This part closes the undriven end of a robot vacuum's brush roller and carries its bearing. The end face of the roller's tube is the datum, outward positive.

1. Tube: aluminium, 16 mm outside and 14 mm inside. A soft sleeve, 21 mm across, ends flush with it.
2. Bearing: 684, 4 x 9 x 4 mm, standing from 2.2 to 6.2 mm. Its inner ring is 5.6 mm across at the face, and only that ring may be touched.
3. A fixed cap, 13 mm across, surrounds the bearing and begins at 2.2 mm.
4. Radial load 10 N at the bearing, 1,200 rpm. No torque passes this end.
5. Hair and damp are present; the joint with the tube is permanent.

300,000 are needed each year.

One ABS moulding does both jobs, since the load is small. At the foot of the journal, 10 N x 2 mm = 20 N mm bends a 4 mm section with a 1.6 mm core hole, about 3 MPa.

- A spigot of 13.9 mm enters the tube by 9 mm and is glued. Its first 3 mm are parallel and centre it; the rest tapers by 2° to lead in.
- A 1.5 mm flange, 21 mm across, covers the ends of tube and sleeve and stays 0.7 mm short of the cap.
- A 5.4 mm shoulder meets only the bearing's inner ring.
- The journal is 4.03 mm for 3 mm of its length, a light press fit, and tapers over the last millimetre.

The spigot is hollowed to a 10 mm bore and the journal has its own core hole, so that thick sections do not sink. The mould parts under the flange.

CAD program (OpenSCAD, mm):

```openscad
// Idle plug.

$fn = 96;

DRAFT = 0.6;
TUBE_D = 16;
TUBE_WALL = 1;
SLEEVE_R = 10.5;
eps = 0.01;

// Round solid from z0 to z1 that narrows toward z1.
module pad(d, z0, z1, draft = DRAFT) {
    r1 = d / 2 - abs(z1 - z0) * tan(draft);
    rotate_extrude()
        polygon([[0, z0], [d / 2, z0], [r1, z1], [0, z1]]);
}

// Cutter that opens the face at z0 and narrows toward z1.
module pocket(d, z0, z1, draft = DRAFT) {
    r1 = d / 2 - abs(z1 - z0) * tan(draft);
    z_open = z0 - sign(z1 - z0) * eps;
    rotate_extrude()
        polygon([[0, z_open], [d / 2, z_open], [d / 2, z0], [r1, z1], [0, z1]]);
}

module tube_plug() {
    pad(2 * SLEEVE_R, 0, 1.5, 0);
    pad(TUBE_D - 2 * TUBE_WALL - 0.1, 0, -3, 0);
    pad(TUBE_D - 2 * TUBE_WALL - 0.1, -3, -9, 2);
}

difference() {
    union() {
        tube_plug();
        pad(5.4, 1.5, 2.2, 0);
        pad(4.03, 5.2, 6.2, 8);
        pad(4.03, 2.2, 5.2, 0);  // seat of a 684 bearing (4 x 9 x 4)
    }
    pocket(10, -9, -0.5);
    pocket(1.6, -0.5, 4.5);
}
```
